Behind the wrist of an air-driven glove, a small case hangs on its own tubes and protects the air distributor; this is its lower half. Measured from the centre of the underside, the distributor's chamber is 53 × 7 mm, its underside at 3.6 mm, with tube axes at 7.6 mm: four of 6.5 mm tube leave forward at ±7.75 and ±23.25 mm, and two leave rearward at ±4.2 mm, where tugs on the supply hose arrive. The upper half sits on an 11 mm high rim with a lip 57.1 × 26.1 mm and 1.5 mm deep, and has bosses at x = ±16, y = -8.3 mm that end at 6.4 mm, for 2.2 × 6.5 mm tapping screws with 4.2 mm heads; 20,000 a year.

The part lies against a sleeve or forearm, so I make it a smooth tray, 61 × 30 mm with fully round ends and a 2 mm radius round the bottom. ABS is stiff and moulds cleanly with walls of 1.8 mm.

Three ribs carry the distributor at 3.6 mm. Four short stays between its sides and the tray's walls locate it, and the forward two pass on to it the pull of a hose that is gripped in the wall.

The forward notches are 6.8 mm wide, so those tubes lie free. The rear ones are 6.1 mm and pinch the 6.5 mm hoses by 0.4 mm, so that a bend or a light tug is held there before it reaches the barbs. The pinch acts over only 1.8 mm of wall, and on so soft a tube its friction is no more than a few newtons. A harder tug slips through to the barb, which must hold it. Either way the pull goes on through the distributor to the four forward tubes, and their barbs must hold it too, for the case hangs on its tubes and the wall has nothing else to lean on. All six notches are open at the rim: the distributor drops in with its tubes already on, and the mould needs no slides for them.

The screws enter from below in wells, with their heads seated 5 mm up and out of the way. That leaves 1.4 mm of plastic under each head, and 5.1 mm of thread beyond the joint.

The part in CadQuery (millimetres):

```python
"""Manifold base. A tray that rides over the wrist on its tubes; the screws go in from below."""

import math
import cadquery as cq

DRAFT = 1
PLAY = 0.15
ROOT_R = 0.4
TUBE_D = 6.5
BOX_L, BOX_W, BOX_H, BOX_WALL = 61, 30, 15, 1.8
COVER_H = 4
BASE_EDGE = 2
PORT_Z = 7.6
OUTLET_X = (-23.25, -7.75, 7.75, 23.25)
THUMB_PORT_X, INLET_X = -4.2, 4.2
CHAMBER_W = 7
CHAMBER_H = 8
SCREW_X = 16
SCREW_Y = -8.3
SCREW_D = 2.2
SCREW_SEAT = 5
BOSS_Z = 6.4
CRADLE_X, REAR_RIB_X, RIB_T, STAY_T = 16, 10, 1, 1.2
HOSE_PINCH = 0.4  # the two rear notches grip their hoses against bends and light tugs; a hard tug still reaches the barbs
HEAD_D = 4.2


def lean(depth):
    """What a mould's draft takes off a face over that depth."""
    return depth * math.tan(math.radians(DRAFT))


def turned(profile):
    """A body of revolution from its (radius, station) profile, about z."""
    return cq.Workplane("XZ").polyline(profile).close().revolve(360, (0, 0, 0), (0, 1, 0))


SCREWS = [(side * SCREW_X, SCREW_Y) for side in (-1, 1)]
RIM_Z = BOX_H - COVER_H
CHAMBER_Z = PORT_Z - CHAMBER_H / 2


def tube_slot(width):
    """A round-bottomed notch for a tube, through the manifold's wall."""
    r, high = width / 2, RIM_Z + 1 - PORT_Z
    return (
        cq.Workplane("XZ")
        .workplane(offset=-CHAMBER_W / 2 - 1)
        .moveTo(-r, 0)
        .threePointArc((0, -r), (r, 0))
        .lineTo(r + 2 * lean(r), high)
        .lineTo(-r - 2 * lean(r), high)
        .close()
        .extrude(-BOX_W / 2)
    )


def tube_slots():
    front = tube_slot(TUBE_D + 2 * PLAY)
    rear = tube_slot(TUBE_D - HOSE_PINCH).rotate((0, 0, 0), (0, 0, 1), 180)
    return [front.translate((x, 0, PORT_Z)) for x in OUTLET_X] + [rear.translate((x, 0, PORT_Z)) for x in (THUMB_PORT_X, INLET_X)]


boss, well = HEAD_D / 2 + 1.4, HEAD_D / 2 + 0.2
near, far = CHAMBER_W / 2 + PLAY, (BOX_W - BOX_WALL) / 2
screw_boss = turned([(0, 1), (boss + lean(BOSS_Z), 1), (boss, BOSS_Z), (0, BOSS_Z)])
screw_well = turned([
    (0, 0),
    (well + lean(SCREW_SEAT), 0),
    (well, SCREW_SEAT),
    (SCREW_D / 2 + PLAY, SCREW_SEAT),
    (SCREW_D / 2 + PLAY, BOSS_Z),
    (0, BOSS_Z),
])

base = (
    cq.Workplane("XY")
    .workplane(offset=RIM_Z)
    .slot2D(BOX_L, BOX_W)
    .extrude(-RIM_Z, taper=DRAFT)
    .faces("<Z")
    .edges()
    .fillet(BASE_EDGE)
)
cavity = (
    cq.Workplane("XY")
    .workplane(offset=RIM_Z)
    .slot2D(BOX_L - 2 * BOX_WALL, BOX_W - 2 * BOX_WALL)
    .extrude(BOX_WALL - RIM_Z, taper=DRAFT)
)
base = base.cut(cavity).faces("|Z").faces("<Z[1]").edges().fillet(ROOT_R)

# three ribs that carry the distributor
ribs = (
    cq.Workplane("XY")
    .workplane(offset=BOX_WALL)
    .pushPoints([(-CRADLE_X, 0), (0, 0), (CRADLE_X, 0)])
    .rect(RIB_T, CHAMBER_W - 1)
    .extrude(CHAMBER_Z - BOX_WALL, taper=DRAFT)
)
# and stays from the walls that locate it and take the hoses' pull
stays = (
    cq.Workplane("XY")
    .workplane(offset=BOX_WALL)
    .pushPoints([(side * x, end * (near + far) / 2) for x, end in ((CRADLE_X, 1), (REAR_RIB_X, -1)) for side in (-1, 1)])
    .rect(STAY_T, far - near)
    .extrude(BOSS_Z - BOX_WALL, taper=DRAFT / 2)
)
base = base.union(ribs).union(stays)

for x, y in SCREWS:
    base = base.union(screw_boss.translate((x, y, 0)))
for slot in tube_slots():
    base = base.cut(slot)
for x, y in SCREWS:
    base = base.cut(screw_well.translate((x, y, 0)))

result = base
```
